Behind a stepper motor 28 mm square sits a circuit board, 27.6 mm square, that reads a magnet on the motor's shaft. Make the part that holds the board with its sensor face 11 mm from the motor's end and shields the space between. The motor's end has a centring recess, 13 mm across and 1.5 deep, and two M2.5 threads 4.5 mm deep, 9.5 mm each side of the axis; the board has matching 2.7 mm holes. The magnet's carrier, 9 mm across, turns on the axis. The sensor and other components stand on the board's face toward the motor. Nothing may reach outside the motor's square, since the whole unit slides into a close pocket. Yearly volume is 3,000.

A cup does both jobs: its rim carries the board 11 mm off the motor, and its walls keep dirt from the sensor. I mould it in PBT-GF30, which holds its size near a warm motor. The rim is 27.6 mm square and the walls draft inward by 1 degree toward the motor, so it stays inside the motor's outline.

A spigot 12.8 mm across and 1 mm high enters the motor's recess and centres the cup on the shaft. The hole through it is 10.2 mm, 0.6 mm clear of the turning carrier.

Two long screws pass through board and cup into the motor. They run in bosses that merge with the side walls, so the board is clamped on solid plastic and the middle stays free for components. Walls and floor are both 1.3 mm thick, for even cooling, though across the bevelled corners the wall comes to 1.84 mm. The main exception is where a boss joins the wall: from screw hole to outer face the plastic is 2.85 mm thick, so it cools last and may leave a shallow sink mark outside. That goes inward, so the cup still clears the pocket.

CAD program (FreeCAD, mm):

```python
"""Encoder housing. A cup that holds the board off the motor: Z = 0 is its rim under the board, its floor and spigot lie on the motor."""

import math
import FreeCAD as App
import Part
from FreeCAD import Vector

CLEARANCE = {2: 2.2, 2.5: 2.9, 3: 3.4, 4: 4.5, 5: 5.5}
LEAD_IN, ROOT_R = 0.3, 0.6
DRAFT = 1
SLOPE = math.tan(math.radians(DRAFT))
SPIGOT_H = 1
MOTOR_CHAMFER = 2.5
REAR_PILOT = 13
HUB_D = 9
HOUSING_S, HOUSING_H, HOUSING_WALL, ENCODER_HOLES = 27.6, 11, 1.3, 19


def motor_square(side, z=0, inset=0):
    h = side / 2 - inset
    c = h - MOTOR_CHAMFER + inset * (2 - math.sqrt(2))
    points = [(h, -c), (h, c), (c, h), (-c, h), (-h, c), (-h, -c), (-c, -h), (c, -h)]
    return Part.makePolygon([Vector(x, y, z) for x, y in points + points[:1]])


def drafted_block(side, height):
    return Part.makeLoft([motor_square(side), motor_square(side, height, height * SLOPE)], True, True)


def encoder_holes():
    return [Vector(s * ENCODER_HOLES / 2, 0, 0) for s in (-1, 1)]


def screw_boss(x, radius, height):
    """Drafted boss at +x, with a web that runs out through the wall."""
    top = radius + height * SLOPE
    end = Part.makeCone(radius, top, height, Vector(0, 0, 0), Vector(0, 0, 1), 180)
    end.rotate(Vector(0, 0, 0), Vector(0, 0, 1), 90)
    end.translate(Vector(x, 0, 0))
    section = [(-radius, 0), (radius, 0), (top, height), (-top, height), (-radius, 0)]
    web = Part.Face(Part.makePolygon([Vector(x, y, z) for y, z in section])).extrude(Vector(x / 2, 0, 0))
    return end.fuse(web).removeSplitter()


deep, boss = HOUSING_H - HOUSING_WALL, CLEARANCE[2.5] / 2 + HOUSING_WALL
room = drafted_block(HOUSING_S - 2 * HOUSING_WALL, deep)
right_boss = screw_boss(ENCODER_HOLES / 2, boss, deep)
left_boss = right_boss.rotated(Vector(0, 0, 0), Vector(0, 0, 1), 180)
room = room.cut(right_boss).cut(left_boss).removeSplitter()
room = room.makeFillet(ROOT_R, [e for e in room.Edges if e.CenterOfMass.z > deep - 0.01])

housing = drafted_block(HOUSING_S, HOUSING_H).cut(room)
housing = housing.fuse(Part.makeCylinder(REAR_PILOT / 2 - 0.1, SPIGOT_H, Vector(0, 0, HOUSING_H))).removeSplitter()
housing = housing.makeChamfer(LEAD_IN, [e for e in housing.Edges if e.CenterOfMass.z > HOUSING_H + SPIGOT_H - 0.01])
housing = housing.cut(Part.makeCylinder(HUB_D / 2 + 0.6, HOUSING_H + SPIGOT_H))
for p in encoder_holes():
    housing = housing.cut(Part.makeCone(CLEARANCE[2.5] / 2, CLEARANCE[2.5] / 2 - HOUSING_H * SLOPE * 0.6, HOUSING_H, p))

result = housing.removeSplitter()
Part.show(result)
```
